Warm air leaves a transformer case at front and rear, over a leaning lip and under the lid. This guard stands behind each outlet. Datum: floor (z), the cover panel's inner face (y, into the case), the unit's middle (x), in mm.

- No 12 mm ball may get past it to live parts, including through the gaps at the lip's ends.
- The cover is flat up to z 790. From there its lip, 676 wide, leans in to y 41 at z 863.
- The outlet is 676 x 55 mm; the guard must offer more open area than that.
- Side walls at x ±379.5 have holes for M6 screws, driven from outside, at y 65, z 810 and 880. The guard also ties these walls together.
- The lid's underside is at z 938.5, and the lid lifts off.
- Stay within y 100: screws behind are set from above.
- Air up to 90 °C.
- 4,000 a year.

A flat grille behind the lip would leave a way round it at the lip's ends. So the screen is a tray: a slotted face at y 85, with a sill that runs forward at z 785, below the lip's foot. The sill stops 3 mm from the cover and 3 mm from each wall, which puts the end gaps outside the guard.

The face has 120 upright slots of 8 x 60 mm. At 466 mm² each they open 0.056 m², half as much again as the outlet's 676 × 55 mm = 0.037 m². The face stands about 42 mm behind the lip's tip, so air can spread from the slots before it turns out.

It is 1.5 mm DC01, punched on a turret, bent and powder-coated. A 20 mm rim along the top stiffens the slotted sheet and ends 3.5 mm under the lid. Tabs 34 mm deep at both ends lie against the walls; their 7 mm holes take weld nuts, as the screws come from outside.

The model, in CadQuery:

```python
"""Outlet screen. Keeps hands from the terminals and ties the side panels together. Its sill runs from wall to wall and forward to the cover panel,
below the lip, so that the gaps at the lip's ends lie outside it too. The origin is the middle of its face, on the side away from the cover panel; here y points up and z into the case."""

import cadquery as cq

WELD_NUT_HOLE = 7
CASE_W = 762
CASE_D = 610
SKIN = 1.5
INSIDE_W = CASE_W - 2 * SKIN
SCREEN_Y = 220
SCREEN_H, SCREEN_RIM, SCREEN_TAB = 150, 20, 34
SCREEN_GAP = 3  # between its sill and the cover panel
SCREEN_SILL = CASE_D / 2 - SCREEN_GAP - SCREEN_Y
SCREEN_SLOT_L, SCREEN_PITCH, SCREEN_SLOTS = 60, (12, 66), (60, 2)
SCREEN_SCREWS, SCREEN_SCREW_IN = (-50, 20), 20  # in each tab, below the lid's skirt
VENT_W = 8


def trough(plane, width, rims, thickness, length):
    """A bent tray with its back on the plane's x axis and its two rims hanging down."""
    x, (left, right) = width / 2, rims
    start = cq.Workplane(plane).workplane(offset=-length / 2)
    along = cq.selectors.ParallelDirSelector(start.plane.zDir)
    tray = (
        start.polyline(
            [
                (-x, -left),
                (-x, 0),
                (x, 0),
                (x, -right),
                (x - thickness, -right),
                (x - thickness, -thickness),
                (thickness - x, -thickness),
                (thickness - x, -left),
            ]
        )
        .close()
        .extrude(length)
    )
    tray = tray.edges(along).edges(">>Z[-2]").fillet(thickness)  # inside of the bends
    return tray.edges(along).edges(">Z").fillet(2 * thickness)  # outside of the bends


bend = 2 * SKIN
tabs = trough("XZ", INSIDE_W, (SCREEN_TAB, SCREEN_TAB), SKIN, SCREEN_H - 2 * bend)
sill = trough("YZ", SCREEN_H, (SCREEN_SILL, SCREEN_RIM), SKIN, INSIDE_W - 2 * bend)

slots = (
    cq.Workplane("XY")
    .rarray(*SCREEN_PITCH, *SCREEN_SLOTS)
    .slot2D(SCREEN_SLOT_L, VENT_W, 90)
    .extrude(-SKIN)
)
nut_holes = (
    cq.Workplane("YZ")
    .workplane(offset=-INSIDE_W / 2)
    .pushPoints([(up, -SCREEN_SCREW_IN) for up in SCREEN_SCREWS])
    .circle(WELD_NUT_HOLE / 2)
    .extrude(INSIDE_W)
)

result = tabs.union(sill).cut(slots).cut(nut_holes)
```
